Right-hand wall of a quadcopter's nose; it holds the flight camera and carries the roof. x runs forward from the craft's centre and z up from the ground, in mm.

- Roof: underside at z = 34.4, 2 thick, front end at x = 51. M2.5 screws at x = 22.5 and 47.5 reach 3.4 into you.
- Floor: z = 9.4 behind, M2.5 at x = 20.7, reaching 4; z = 3.4 in front, M2.5 at x = 56.7, reaching 3.
- All four screws lie 12.3 from the centreline. Stay between 10.2 and 15.
- Camera: 20 wide. M2 pivot at (54.9, 19), second M2 screw 6.2 above it, tilt 5 to 45 degrees up. Some cameras have one screw only.
- A soft insert, 2 thick and cut to your outline, must stand 0.2 proud inside. It hooks over a 1 thick edge at z = 27.8.

It takes the first knock on the nose in a crash. 500 a year.

Four screws enter the edges of a thin wall, and that sets thickness and material. At 4.2 mm an M2.5 thread keeps 0.85 mm of metal on each side; 7075 aluminium is chosen for the strength of that thread. The wall is milled from plate.

Behind the camera only a leg and a 3.9 mm high rail are left, which keeps the side of the craft open. The front rail hole and the foot hole are tapped through into the camera window, where a blind hole would leave the tap no room.

In the window the wall is cut back 1.8 mm from inside, so the 2 mm insert stands 0.2 mm proud, and 1.4 mm from outside. The 1 mm web between them has its upper edge at z = 27.8 for the insert's hook. It carries the pivot hole, a hole for one-screw cameras and a 40-degree arc slot.

The nose rises flush with the roof, 0.3 mm ahead of its end, and shields it from a head-on knock.

CAD program (build123d, mm):

```python
"""Right cage side. Lies flat: x and y are the frame's x and z, and the outer face is up."""

import math
from build123d import *

HEAD_H = 1.4
PLATE_T = 2
ARM_T = 4
BAY_H = 25
FRONT_PLATE_Z = HEAD_H
ARM_Z = FRONT_PLATE_Z + PLATE_T
REAR_PLATE_Z = ARM_Z + ARM_T
DECK_Z = REAR_PLATE_Z + PLATE_T
TOP_PLATE_Z = DECK_Z + BAY_H
ROOF_Z = TOP_PLATE_Z + PLATE_T
EDGE_CHAMFER = 0.3
CORNER_R = 1.2
M2_CLEAR = 2.2
M25 = 2.5
M25_CORE = 2.05
M25_MOUTH = 2.8
TAP_ROOM = 0.8
CAGE_T = 4.2
RAIL_Z = 30.5
CAGE_STEP_X = 51.3
CAGE_EDGE = [(17.8, DECK_Z, 0), (23.1, DECK_Z, 0), (25.8, 26, 2), (30.6, RAIL_Z, 2), (41.3, RAIL_Z, 2), (54.7, 5.7, 1.6),
             (53.4, ARM_Z, 0), (58.9, ARM_Z, 1), (70.1, 13.9, 2), (57.7, ROOF_Z, 2), (CAGE_STEP_X, ROOF_Z, 0),
             (CAGE_STEP_X, TOP_PLATE_Z, 0), (17.6, TOP_PLATE_Z, 0), (20.9, 28.7, 2)]
CAGE_WINDOW = [(43.3, RAIL_Z, 1.1), (56.4, 6.6, 1.6), (64.9, 14.4, 1.6), (56.1, RAIL_Z, 1.1)]
WEB_RECESS = 1.4
WEB_T = 1
WEB_TOP_Z = 27.8
WEB_FOOT = (56.8, 17.5)
WEB_FOOT_ANGLE = 42.5
WEB_R = 1.05
INSERT_SEAT = CAGE_T - WEB_RECESS - WEB_T
CAMERA_PIVOT = (54.9, 19)
CAMERA_HOLE_R = 3.2
TILT_SLOT_R = 6.2
TILT_SLOT_START, TILT_RANGE = 95, 40
LEG_SCREW_X = 20.7
FOOT_SCREW_X = 56.7
LEG_THREAD = 4.8
RAIL_THREADS = (4.2, 4.8)
FOOT_THREAD = 5.5  # tapped through into the window, since a blind hole leaves the tap no room
MOUNT_X = 35
MOUNT_SCREW_PITCH = 25


def polar(centre, radius, angle):
    return (centre[0] + radius * math.cos(math.radians(angle)), centre[1] + radius * math.sin(math.radians(angle)))


def rounded(corners, radius=CORNER_R):
    """A sketch through the corners, each rounded by its own radius or by the general one."""
    points = [corner[:2] for corner in corners]
    area = sum(x0 * y1 - x1 * y0 for (x0, y0), (x1, y1) in zip(points, points[1:] + points[:1]))
    with BuildSketch() as sketch:
        Polygon(*(points if area > 0 else points[::-1]), align=None)
        for x, y, *own in corners:
            if r := own[0] if own else radius:
                fillet(sketch.vertices().sort_by_distance((x, y, 0))[0], r)
    return sketch.sketch


def rim(part, end):
    """The outer edges of a flat piece's lower (0) or upper (-1) face."""
    return part.faces().sort_by(Axis.Z)[end].outer_wire().edges()


def both_rims(part):
    return rim(part, 0) + rim(part, -1)


RAIL_SCREW_XS = (MOUNT_X - MOUNT_SCREW_PITCH / 2, MOUNT_X + MOUNT_SCREW_PITCH / 2)
CAGE_TOP_HOLES = [(x, TOP_PLATE_Z, depth) for x, depth in zip(RAIL_SCREW_XS, RAIL_THREADS)]
CAGE_BOTTOM_HOLES = [(LEG_SCREW_X, DECK_Z, LEG_THREAD), (FOOT_SCREW_X, ARM_Z, FOOT_THREAD)]
CAMERA_HOLES = [CAMERA_PIVOT, polar(CAMERA_PIVOT, CAMERA_HOLE_R, TILT_SLOT_START + TILT_RANGE)]


def tapped_hole(depth):
    """The room of a blind M2.5 hole that runs along +z: countersink, thread, core and the drill's point."""
    drilled, point = depth + TAP_ROOM, M25_CORE / 2 / math.tan(math.radians(59))
    with BuildPart() as hole:
        with BuildSketch(Plane.XZ):
            Polygon((0, 0), (M25_MOUTH / 2, 0), (M25 / 2, (M25_MOUTH - M25) / 2), (M25 / 2, depth), (M25_CORE / 2, depth),
                    (M25_CORE / 2, drilled), (0, drilled + point), align=None)
        revolve(axis=Axis.Z)
    return hole.part


def window_part(kind):
    """A part of the cage side's window: the "slot" above the web, the "opening" below it, or the insert's "seat" over web and slot."""
    (rear_x, _, _), low, front, (top_x, _, _) = CAGE_WINDOW
    rear_edge, front_edge = Axis((rear_x, RAIL_Z, 0), (low[0] - rear_x, low[1] - RAIL_Z, 0)), Axis((top_x, RAIL_Z, 0), (front[0] - top_x, front[1] - RAIL_Z, 0))
    line = Axis((0, WEB_TOP_Z, 0), (1, 0, 0)) if kind == "slot" else Axis((*WEB_FOOT, 0), (*polar((0, 0), 1, WEB_FOOT_ANGLE), 0))
    ends = [(p.X, p.Y, WEB_R) for p in (line.intersect(rear_edge), line.intersect(front_edge))]
    return rounded([ends[0], low, front, ends[1]] if kind == "opening" else [CAGE_WINDOW[0], *ends, CAGE_WINDOW[-1]])


def camera_holes():
    """Pivot holes and tilt slot for the flight camera's M2 screws."""
    with BuildSketch() as holes:
        with Locations(*CAMERA_HOLES):
            Circle(M2_CLEAR / 2)
        with BuildLine(mode=Mode.PRIVATE):
            track = CenterArc(CAMERA_PIVOT, TILT_SLOT_R, TILT_SLOT_START, TILT_RANGE)
        SlotArc(track, M2_CLEAR)
    return holes.sketch


with BuildPart() as cage:
    extrude(rounded(CAGE_EDGE), CAGE_T)
    with BuildSketch(Plane.XY.offset(CAGE_T)):
        add(rounded(CAGE_WINDOW))
    extrude(amount=-WEB_RECESS, mode=Mode.SUBTRACT)
    extrude(rounded(CAGE_WINDOW), INSERT_SEAT, mode=Mode.SUBTRACT)
    for through in (window_part("slot"), window_part("opening"), camera_holes()):
        extrude(through, CAGE_T, dir=(0, 0, 1), mode=Mode.SUBTRACT)
    chamfer(both_rims(cage), EDGE_CHAMFER)
    for holes, way in ((CAGE_TOP_HOLES, -1), (CAGE_BOTTOM_HOLES, 1)):
        for x, z, depth in holes:
            add(Plane((x, z, CAGE_T / 2), z_dir=(0, way, 0)) * tapped_hole(depth), mode=Mode.SUBTRACT)

result = cage.part
```
